Round a vibratory feeder bowl runs a pan that catches rejected plugs and lets them travel back to an opening in the bowl's wall, and this part is its bottom. From the bowl's axis, the bowl's wall has an outer radius of 125 mm and is the pan's main support, and the pan's own rim, 2 mm thick and up to 46 mm high, has an inner radius of 196 mm; the return opening's lower edge is level with the surface on which the plugs travel, and a 2 mm guard wall up to 82 mm high stands on that surface at 163 to 165 mm over 66°. The bowl shakes at 50 Hz, and the magnet also excites it at 100 Hz, so the pan must not resonate at either; plugs drop about 50 mm onto it, and 120 are needed a year.

The plugs move by vibration alone, so the pan needs no slope. A flat ring from 125 to 196 mm radius fills the space between wall and rim. It is laser cut from stainless sheet and TIG welded to both, with no forming at all.

Thickness is settled by resonance. The ring overhangs the bowl's wall by 71 mm and carries the rim at its edge. Per metre of width, a 2 mm strip has a stiffness of 3 x 129 N m / (0.071 m)³ = 1.08 MN/m. The rim, the guard and a quarter of the strip count as about 1.2 kg. That gives roughly 150 Hz, clear of 50 and 100 Hz. The same sum for 1.5 mm sheet comes to about 100 Hz, too close to the second excitation, so the floor is 2 mm thick.

The estimate leaves out that the ring widens outward, which lowers the figure, and its hoop stiffness, which raises it; a tap test on the first pan has to confirm it.

CAD program (FreeCAD, mm):

```python
"""Pan floor."""

import FreeCAD as App
import Part
from FreeCAD import Vector

WALL_R = 125
WALL_T = 2
PAN_R = 198
PAN_Z = 218

base = Vector(0, 0, PAN_Z)
floor = Part.makeCylinder(PAN_R - WALL_T, WALL_T, base).cut(
    Part.makeCylinder(WALL_R, WALL_T, base)
)

result = floor
Part.show(result)
```
